Design the centre front cover of a driverless floor cleaner, 2,000 a year. With x rearward and z up from the floor, the body's face leans from x -265 at z 225 to x -202 at z 688; the seams with the side covers lie 106 mm either side of centre, and those covers stand back 0.5 mm from them. One depth camera looks 45 degrees up through the panel at x -218, z 482. Another, with its front at x -200, z 524, looks 30 degrees down with a field 58 degrees high, and must see the floor. Below, M3 nuts sit in steel tabs at x -242, y ±60, z 217; above, tray pads at z 647 take 3.5 mm screws at x -180, y ±88. A pod hangs on the face by screws from behind at y ±43, z 629, and its lamp board by two 2.9 mm screws from the front, with its back at x -224, at y ±22, z 613. A lidar and its collar need the top middle open.

The cameras decide this part. I sink a recess 108 mm wide between z 461 and 533. Its lower face lies at 45 degrees, square to the upward camera, and falls away ahead of the other one. That camera's lowest ray, 59 degrees down, clears both the window's sill and this face.

The panel is moulded in PC-ABS, 3 mm thick and 211 mm wide, which leaves 0.5 mm to each seam. Both windows, 96 x 14 mm and 90 x 21 mm, are cut along the fore-and-aft pull, so they need no slides. Clear panes are glued behind them.

Slotted lugs at the top lie under their screws, and sunk tubes at the hem take the M3 screws. Raised seats give the pod's screws a flat bearing on a leaning skin. A 9 mm hole passes the lamp's lead, and the top edge is notched for the collar.

The part in FreeCAD (millimetres):

```python
"""Front panel."""

import math
import FreeCAD as App
import Part
from FreeCAD import Vector

WALL = 3
SEAM = 0.5  # each cover stands back this far from a seam
DRAFT = 1
HEM_Z, WAIST_Z, RIM_Z = 207, 225, 688  # lower edge, widest line and rim of the covers
HEM_IN = 7
WAIST_PLAN = [(-265, 0), (-257, 105), (-242, 170), (-212, 219), (-162, 246), (-90, 254), (10, 254), (105, 246), (182, 232), (234, 201), (259, 135), (269, 0)]
RIM_PLAN = [(-202, 0), (-196, 101), (-183, 154), (-157, 193), (-119, 213), (-62, 220), (10, 220), (100, 214), (172, 204), (216, 178), (237, 118), (244, 0)]
PANEL_Y = 106  # seam between the panels and the side covers
HEM_SCREW_Z = 217
HEM_SCREW_Y = 60
FRONT_LUG = (-180, 88)
CLEAR_D = 4
RECESS_Y, RECESS_TOP, RECESS_FOOT = 54, 533, 461
RECESS_SIDE = [(-223, 533), (-213, 529), (-209, 500), (-206, 499), (-206, 494), (-229, 471), (-233, 461)]  # (x, z)
CAMERA_AT = (-218, 482)
CAMERA_WINDOW = (96, 14)
FLOOR_WINDOW = (90, 506, 527)
TRAY_Z = 646
PAD_H = 1
POD_ROWS = [(-192, 82, 556, 52), (-208, 61, 572, 46), (-241, 43, 584, 38), (-249, 36, 591, 34), (-262, 33, 594, 31)]  # x, half width, foot, corner radius
POD_TOP = 685
POD_SCREW_Y = 43
POD_SCREW_Z = 629
COLLAR_R = 56
ARC_Z = 627
LAMP_PITCH = 44
CEILING_FRONT = -242
SIDES = (-1, 1)
X, Y, Z = Vector(1, 0, 0), Vector(0, 1, 0), Vector(0, 0, 1)
ON_XZ = App.Rotation(X, 90)
ON_YZ = App.Rotation(Vector(1, 1, 1), 120)


def placed(piece, at, turn):
    return piece.transformed(App.Placement(at, turn).toMatrix())


def peg(start, way, d, length, taper=0):
    """A cylinder, or a cone that widens by taper degrees a side."""
    if taper:
        return Part.makeCone(d / 2, d / 2 + lean(length, taper), length, start, way)
    return Part.makeCylinder(d / 2, length, start, way)


def shape(corners):
    """A flat face through corners (u, v) or (u, v, radius)."""
    stops = []
    for k, c in enumerate(corners):
        here = Vector(c[0], c[1], 0)
        if len(c) == 2:
            stops.append([here])
            continue
        before, after = corners[k - 1], corners[(k + 1) % len(corners)]
        back = (Vector(before[0], before[1], 0) - here).normalize()
        on = (Vector(after[0], after[1], 0) - here).normalize()
        half = back.getAngle(on) / 2
        reach = c[2] / math.tan(half)
        middle = here + (back + on).normalize() * (c[2] / math.sin(half) - c[2])
        stops.append([here + back * reach, middle, here + on * reach])
    edges = []
    for stop, after in zip(stops, stops[1:] + stops[:1]):
        if len(stop) > 1:
            edges.append(Part.Arc(*stop).toShape())
        edges.append(Part.LineSegment(stop[-1], after[0]).toShape())
    return Part.Face(Part.Wire(edges))


def oblong(u0, u1, v0, v1, r):
    return shape([(u0, v0, r), (u1, v0, r), (u1, v1, r), (u0, v1, r)])


def along_x(face, x0, x1):
    """A face drawn in (y, z), extruded from x0 to x1."""
    return placed(face, X * x0, ON_YZ).extrude(X * (x1 - x0))


def along_y(face, y0, y1):
    """A face drawn in (x, z), extruded from y0 to y1."""
    return placed(face, Y * y0, ON_XZ).extrude(Y * (y1 - y0))


def along_z(face, z0, z1):
    return face.translated(Z * z0).extrude(Z * (z1 - z0))


def lofted(wires):
    return Part.makeLoft(wires, True, True)


def stack(outline, levels):
    """A drafted body along x: outline(inset) gives a face in (y, z), levels are (x, inset)."""
    return lofted([placed(outline(by).OuterWire, X * h, ON_YZ) for h, by in levels])


def lean(height, angle=DRAFT):
    return height * math.tan(math.radians(angle))


def stadium(a, b, width):
    """A slot with round ends about the points a and b."""
    a, b = Vector(a[0], a[1], 0), Vector(b[0], b[1], 0)
    way = (b - a).normalize() * (width / 2)
    side = Vector(-way.y, way.x, 0)
    edges = [
        Part.LineSegment(a - side, b - side),
        Part.Arc(b - side, b + way, b + side),
        Part.LineSegment(b + side, a + side),
        Part.Arc(a + side, a - way, a - side),
    ]
    return Part.Face(Part.Wire([e.toShape() for e in edges]))


def inset(plan, by):
    """A half plan moved inward."""
    points = [(plan[1][0], -plan[1][1]), *plan, (plan[-2][0], -plan[-2][1])]
    points = [Vector(p[0], p[1], 0) for p in points]
    moved = []
    for before, here, after in zip(points, points[1:], points[2:]):
        come, go = here - before, after - here
        way = (come * (go.Length / come.Length) + go * (come.Length / go.Length)).normalize()
        moved.append((here.x + by * way.y, here.y - by * way.x))
    return moved


def half_ring(points, pattern, side=1):
    """A smooth curve through the points; curves with one pattern loft point to point."""
    gaps = [math.dist(a, b) for a, b in zip(pattern, pattern[1:])]
    steps = [0.0]
    for gap in gaps:
        steps.append(steps[-1] + gap)
    pts = [Vector(x, side * y, z) for x, y, z in points]
    last = len(pts) - 1

    # slopes of the cubic spline that starts and ends square to the x axis
    rows = [(0.0, Y * side)]
    for i in range(1, last):
        g0, g1 = gaps[i - 1], gaps[i]
        c, d = rows[-1]
        pivot = 2 * (g0 + g1) - g1 * c
        pull = (pts[i] - pts[i - 1]) * (3 * g1 / g0) + (pts[i + 1] - pts[i]) * (3 * g0 / g1)
        rows.append((g0 / pivot, (pull - d * g1) * (1 / pivot)))
    slopes = [Y * -side]
    for c, d in reversed(rows):
        slopes.append(d - slopes[-1] * c)
    slopes = slopes[::-1]

    poles = [pts[0], pts[0] + slopes[0] * (gaps[0] / 3)]
    for i in range(1, last):
        near = pts[i] + slopes[i] * (gaps[i] / 3)
        far = pts[i + 1] - slopes[i + 1] * (gaps[i] / 3)
        poles.append(near - (far - near) * (gaps[i - 1] / gaps[i]))
    poles += [pts[-1] - slopes[-1] * (gaps[-1] / 3), pts[-1]]
    curve = Part.BSplineCurve()
    curve.buildFromPolesMultsKnots(poles, [4] + [1] * (last - 1) + [4], steps, False, 3)
    return curve.toShape()


def ring(points, pattern):
    return Part.Wire([half_ring(points, pattern, s) for s in SIDES])


def level(plan, z):
    return [(p[0], p[1], z) for p in plan]


def cover_plan(z, by=0):
    """The covers' half plan at height z, by inside their outer face."""
    share = (max(z, WAIST_Z) - WAIST_Z) / (RIM_Z - WAIST_Z)
    plan = [(a[0] + share * (b[0] - a[0]), a[1] + share * (b[1] - a[1])) for a, b in zip(WAIST_PLAN, RIM_PLAN)]
    return level(inset(plan, by + HEM_IN * max(WAIST_Z - z, 0) / (WAIST_Z - HEM_Z)), z)


def cover_body(by=0):
    """All that lies within the covers, by inside their outer face."""
    return lofted([ring(cover_plan(z, by), WAIST_PLAN) for z in (HEM_Z - 3 - by / 2, WAIST_Z, RIM_Z + 8 + by / 2)])


def cover_wall():
    return cover_body().cut(cover_body(WALL))


def lug(x, y, reach):
    """A slotted foot that lies on the top tray and runs from its screw forward into the cover."""
    foot = shape([(-7, -7), (-7, -2.3), (2, -2, 1.9), (2, 2, 1.9), (-7, 2.3), (-7, 7), (reach, 8), (reach, -8)])
    side = shape([(u, z + s * lean(u, 0.52)) for u, z, s in ((-8, 0, -1), (reach + 1, 0, -1), (reach + 1, WALL, 1), (-8, WALL, 1))])
    piece = along_z(foot, -2, 6).common(along_y(side, -9, 9))
    return placed(piece, Vector(x, y, TRAY_Z + PAD_H), App.Rotation(Z, 180))


def pilot(mouth, way, depth, d):
    """The cored hole for a thread-forming screw."""
    return peg(mouth, way, d + 0.1, depth, -0.5)


def hem_tube(seat, way):
    """The tube and the sunk hole of a screw in the hem, from its seat on the steel tab outward."""
    return peg(seat, way, 10, 30, DRAFT), [peg(seat + way * 2.5, way, 6.4, 30, 0.5), peg(seat, way, 3.4, 3)]


POD_LAMP = Vector(-224, 0, ARC_Z - 14)


def recess(by):
    """The camera recess in the front panel, grown by a wall's thickness."""
    side = shape([(-250, RECESS_TOP + 2), *RECESS_SIDE, (-250, RECESS_FOOT - 2)])
    if by:
        side = side.makeOffset2D(by, join=2)
    mouth = lambda more: oblong(-RECESS_Y - by + more, RECESS_Y + by - more, RECESS_FOOT - 1 - by + more / 8, RECESS_TOP + 1 + by - more / 8, 8 + by)
    return along_y(side, -70, 70).common(stack(mouth, [(-245, -3), (-198, 8)]))


def panel_blank():
    return cover_wall().common(Part.makeBox(300, 2 * (PANEL_Y - SEAM), RIM_Z - HEM_Z, Vector(-300, SEAM - PANEL_Y, HEM_Z)))


def pod_seats():
    """Where the pod's two screws and the lamp board's two screws bear."""
    return [Vector(-204, s * POD_SCREW_Y, POD_SCREW_Z) for s in SIDES], [POD_LAMP + Y * (s * LAMP_PITCH / 2) for s in SIDES]


def make_front_panel():
    pod_screws, lamp_screws = pod_seats()
    x, z = CAMERA_AT
    (length, height), (wide, foot, top) = CAMERA_WINDOW, FLOOR_WINDOW
    core = cover_body(1.5)

    panel = panel_blank()
    panel = panel.fuse(recess(WALL).common(core))
    panel = panel.cut(recess(0))
    panel = panel.cut(stack(lambda by: stadium(((height - length) / 2, z), ((length - height) / 2, z), height - 2 * by), [(x - 12, -0.2), (x + 14, 0.2)]))
    panel = panel.cut(stack(lambda by: oblong(by - wide / 2, wide / 2 - by, foot + by, top - by, 6 - by), [(x - 2, -0.2), (x + 13, 0.2)]))  # the floor camera's window
    for s in SIDES:
        panel = panel.fuse(lug(FRONT_LUG[0], s * FRONT_LUG[1], 30).common(core))
    panel = panel.cut(along_x(shape([(-COLLAR_R + 6, TRAY_Z - 2, 4), (COLLAR_R - 6, TRAY_Z - 2, 4), (COLLAR_R - 4, POD_TOP), (POD_ROWS[0][1], POD_TOP), (POD_ROWS[0][1], RIM_Z + 1), (-POD_ROWS[0][1], RIM_Z + 1), (-POD_ROWS[0][1], POD_TOP), (-COLLAR_R + 4, POD_TOP)]), -220, -180))
    for s in SIDES:
        tube, sunk = hem_tube(Vector(CEILING_FRONT, s * HEM_SCREW_Y, HEM_SCREW_Z), -X)
        panel = panel.fuse(tube.common(core))
        for hole in sunk:
            panel = panel.cut(hole)
    for p in pod_screws:  # flat seats for the pod's screws
        panel = panel.fuse(peg(p, -X, 10, 7, DRAFT))
        panel = panel.cut(peg(p, -X, CLEAR_D, 12))
    panel = panel.cut(peg(POD_LAMP, X, 9, 25))  # the lamp's lead
    for p in lamp_screws:
        panel = panel.fuse(peg(p, X, 6, 16, 0.5).cut(core))
        panel = panel.cut(pilot(p, X, 9.5, 2.3))
    return panel.removeSplitter()


result = make_front_panel()
Part.show(result)
```
